Needed: 300 a year of the block between lens and nozzle in a laser welding head. Datum is the beam on the lens block's underside, x forward, z up. The lens block has two 4 mm dowel positions at (18, ±18) mm; M4 x 60 screws at (±8, ±18) must pass through this block and 29 mm of lens block into the body above. A drawer with the protective glass slides in from the front: 27 mm wide, 10 high with its lid, its back a half round centred 7.5 mm behind the beam. Its front plate lies at x = 24 and takes an M3 thumb screw at z = -30. A nozzle tube with an M24 thread, 29 mm long, screws in from below. Argon at 0.5 bar enters through an M5 fitting, below the glass. A wire guide needs two M4 threads, 32 mm apart, on one side. Spatter and heat come from below, and the head leans close to the work.

I mill this from a 48 × 48 × 56 mm block of 6061-T6 and anodise it. The drawer's slot is cut from the top, 27.1 mm wide and 10.3 deep, and the lens block becomes its roof. That is far easier than milling a closed slot, and leaves 0.3 mm over the drawer's lid. Behind the slot 3 mm of wall remains.

The M5 gas port enters the bore at 15 mm down, under the drawer and above the end of the nozzle tube, so argon sweeps down and out of the nozzle.

The M4 screws go in from below through wells 33 mm deep. That leaves 23 mm to clamp, and with the lens block's 29 a 60 mm screw still has 8 mm of thread in the body. The lowest 13 mm is milled to a cone, 50 mm across at its end, which takes the corners off where the head leans toward the work. The wells, 8 mm wide, reach 23.7 mm from the beam: with an end of 46 mm they would break through the cone's edge by 0.7 mm and leave four sharp nicks. At 50 mm the cone lies 2 mm further out, and 1.3 mm of wall remains round the wells.

The model, in CadQuery:

```python
"""Window block."""

import math
import cadquery as cq

PITCH = {3: 0.5, 4: 0.7, 5: 0.8, 6: 1, 8: 1.25, 10: 1.5, 11: 1, 12: 1.75, 16: 2, 20: 2.5, 24: 3, 25: 1.5, 32: 1.5}
CORE = {3: 2.5, 4: 3.3, 5: 4.2, 6: 5, 8: 6.8, 10: 8.5, 11: 10, 12: 10.2, 16: 14, 20: 17.5, 24: 21, 25: 23.5, 32: 30.5}
CLEAR = {3: 3.4, 4: 4.5, 5: 5.5, 6: 6.6, 8: 9, 10: 11, 12: 13.5}
SINK = {3: 6.5, 4: 8, 5: 10, 6: 11, 8: 15, 10: 18, 12: 20}
POINT, REAM_STOCK = 140, 0.2  # the drills' point angle; what they leave for the reamer
HEAD_PIN = (4, 8)


def level(z, x=0, y=0):
    return cq.Plane((x, y, z), (1, 0, 0), (0, 0, 1))


def under(z, x=0, y=0):
    return cq.Plane((x, y, z), (1, 0, 0), (0, 0, -1))


def near(y, x=0, z=0):
    """A face that looks to -y; its x and y are the piece's x and z."""
    return cq.Plane((x, y, z), (1, 0, 0), (0, -1, 0))


def far(y, x=0, z=0):
    return cq.Plane((x, y, z), (1, 0, 0), (0, 1, 0))


def ahead(x, y=0, z=0):
    """A face that looks to +x; its x and y are the piece's y and z."""
    return cq.Plane((x, y, z), (0, 1, 0), (1, 0, 0))


def corners(x, y):
    return [(x, y), (-x, y), (-x, -y), (x, -y)]


MIDDLE = [(0, 0)]

LID_T = 3
WINDOW_BLOCK = (48, 48, 56)
BLOCK_CONE = (50, 17, 30)  # under the window block: diameter, which leaves a wall of 1.3 outside the screws' wells, height and angle
BLOCK_BOLTS = corners(8, 18)
BLOCK_DOWELS = [(18, 18), (18, -18)]
WINDOW_THREAD = 33
DRAWER_W = 27
DRAWER_T = 7
DRAWER_PLAY = 0.1
DRAWER_GAP = 0.3
DRAWER_BACK = 7.5
DRAWER_Z = -DRAWER_GAP - LID_T
THUMB_Z = -30
THUMB_SCREW = (3, 10, 12, 2.5, 7.5)  # DIN 464: thread, length, head, its knurl, height


def spun(points):
    """A half section (r, z), revolved about z."""
    return cq.Workplane("XZ").polyline(points).close().revolve(360, (0, 0, 0), (0, 1, 0))


def blind_holes(face, spots, d, depth, drill, drilled):
    """What blind holes take away: d wide to their depth, and the drill's narrower, pointed end beyond."""
    r, core = d / 2, drill / 2
    tip = drilled + core / math.tan(math.radians(POINT / 2))
    shape = spun([(0, 0.5), (r, 0.5), (r, -depth), (core, -depth), (core, -drilled), (0, -tip)]).val()
    return cq.Workplane(face).pushPoints(spots).eachpoint(lambda spot: shape.moved(spot), True)


def tapped(face, spots, size, length):
    return blind_holes(face, spots, size, length, CORE[size], length + 3 * PITCH[size])


def dowelled(face, spots, pin):
    depth = pin[1] / 2 + 0.5
    return blind_holes(face, spots, pin[0], depth, pin[0] - REAM_STOCK, depth + 0.5)


(d, rise, angle), height = BLOCK_CONE, WINDOW_BLOCK[2]
r = d / 2 + rise * math.tan(math.radians(angle))
holder = (
    cq.Workplane("XY", origin=(0, 0, -height))
    .box(*WINDOW_BLOCK, centered=(True, True, False))
    .edges("|Z")
    .fillet(4)
    .intersect(spun([(0, -height), (d / 2, -height), (r, rise - height), (r, 0), (0, 0)]))
)

# Round behind the beam, and straight to the window block's front
drawer_r, front = (DRAWER_W + DRAWER_PLAY) / 2, WINDOW_BLOCK[0] / 2 + 1
drawer = (
    cq.Workplane("XY")
    .moveTo(front, -drawer_r)
    .lineTo(-DRAWER_BACK, -drawer_r)
    .threePointArc((-DRAWER_BACK - drawer_r, 0), (-DRAWER_BACK, drawer_r))
    .lineTo(front, drawer_r)
    .close()
    .extrude(-(DRAWER_T - DRAWER_Z))
)
holder = holder.cut(drawer)

# dowels
holder = holder.cut(dowelled(level(0), BLOCK_DOWELS, HEAD_PIN))

# beam way, tube thread and screws
holder = (
    holder.copyWorkplane(cq.Workplane(under(-height)))
    .pushPoints(MIDDLE)
    .hole(CORE[24])
    .copyWorkplane(cq.Workplane(under(-height)))
    .pushPoints(MIDDLE)
    .hole(24, WINDOW_THREAD)
    .copyWorkplane(cq.Workplane(under(-height)))
    .pushPoints(BLOCK_BOLTS)
    .cboreHole(CLEAR[4], SINK[4], 33)
)

# gas inlet
holder = (
    holder.copyWorkplane(cq.Workplane(far(WINDOW_BLOCK[1] / 2, z=-15)))
    .pushPoints(MIDDLE)
    .hole(5, 15)
)

# thumb screw
holder = holder.cut(tapped(ahead(WINDOW_BLOCK[0] / 2, z=THUMB_Z), MIDDLE, THUMB_SCREW[0], 7))

# wire guide's threads
holder = holder.cut(tapped(near(-WINDOW_BLOCK[1] / 2, z=-28), [(16, 0), (-16, 0)], 4, 10))

result = holder
```
